A camera hangs under a blimp's gondola in a yoke that pans. We need the yoke's front and rear frames, one part for both, 24 a year.

Datum: the pan axis, x = 0, and the underside of the gondola, z = 0. Each frame is glued to three 3 mm plates that end in 20 mm tabs. The top plate lies at z = -27 to -24, with tabs centred on x = ±60. Two side plates lie at x = ±100 to ±103, with tabs centred on z = -60 and -200.

The camera's cradle tilts about an axis at z = -200, is 152 mm wide, and sweeps a radius of 73 mm below that axis; with the camera level it reaches z = -262. It should not be the first thing to touch the ground. Gear screws above the yoke reach down to z = -17.2. The camera's lead, with a 7.6 × 2.4 mm plug, passes through the rear frame near the top.

Worst load is a 30 N side knock at the tilt axis.

Flat frames with slots locate the other plates by themselves, so this is laser-cut from 3 mm plywood, and one outline serves front and rear. Slots are 0.2 mm larger than the tabs, for glue.

The top edge lies at z = -19. That clears the turning gear screws by 1.8 mm and leaves about 5 mm of wood above the top plate's slots.

Each leg is 24 mm wide. With the knock shared by four legs, 7.5 N acts 120 mm below the corner, and 900 N mm on a section modulus of 288 mm³ is about 3 MPa. At the tilt axis the leg widens to 46 mm round the slot.

Below that it tapers to a rounded toe at z = -277.8, which lands before the cradle at any tilt. A toe at -269.5 would do so only with the camera level: tilted down, the cradle reaches -273 and would touch first, by 3.5 mm. The longer toe ends 4.8 mm below that lowest reach.

An eye of 42 × 16 mm in the crossbar lets the plug through and gives the lead room to swing as the camera tilts.

The part in CadQuery (millimetres):

```python
"""Arch, drawn flat: y here is the brief's height z, and the plywood's thickness runs along z."""

import cadquery as cq

PLY = 3
PLAY = 0.2
HOUSING_H = 8
HUB_GAP = 0.5
PINION_H = 15.5
SPINDLE_Z = HOUSING_H + PINION_H + HUB_GAP + PLY
YOKE_X = 100
PIVOT_Z = -200
ARCH = ((112, -19), (112, -152), (126, PIVOT_Z), (103, -290), (80, PIVOT_Z), (88, -152), (88, -80), (70, -66))
ARCH_EYE, ARCH_EYE_Z = (42, 16), -44
YOKE_TAB, TOP_TABS_X, CHEEK_TABS = 20, (-60, 60), (0, 140)


def slots(points, length, width):
    return cq.Workplane("XY").pushPoints(points).rect(length + PLAY, width + PLAY).extrude(PLY)


outline = [*ARCH[::-1], *((-x, z) for x, z in ARCH)]
eye = cq.Workplane("XY").center(0, ARCH_EYE_Z).slot2D(*ARCH_EYE).extrude(PLY)

arch = (
    cq.Workplane("XY")
    .polyline(outline)
    .close()
    .extrude(PLY)
    .edges("|Z")
    .fillet(4)
    .cut(eye)
    .cut(slots([(x, PLY / 2 - SPINDLE_Z) for x in TOP_TABS_X], YOKE_TAB, PLY))
    .cut(slots([(side * (YOKE_X + PLY / 2), PIVOT_Z + z) for side in (-1, 1) for z in CHEEK_TABS], PLY, YOKE_TAB))
)

result = arch
```
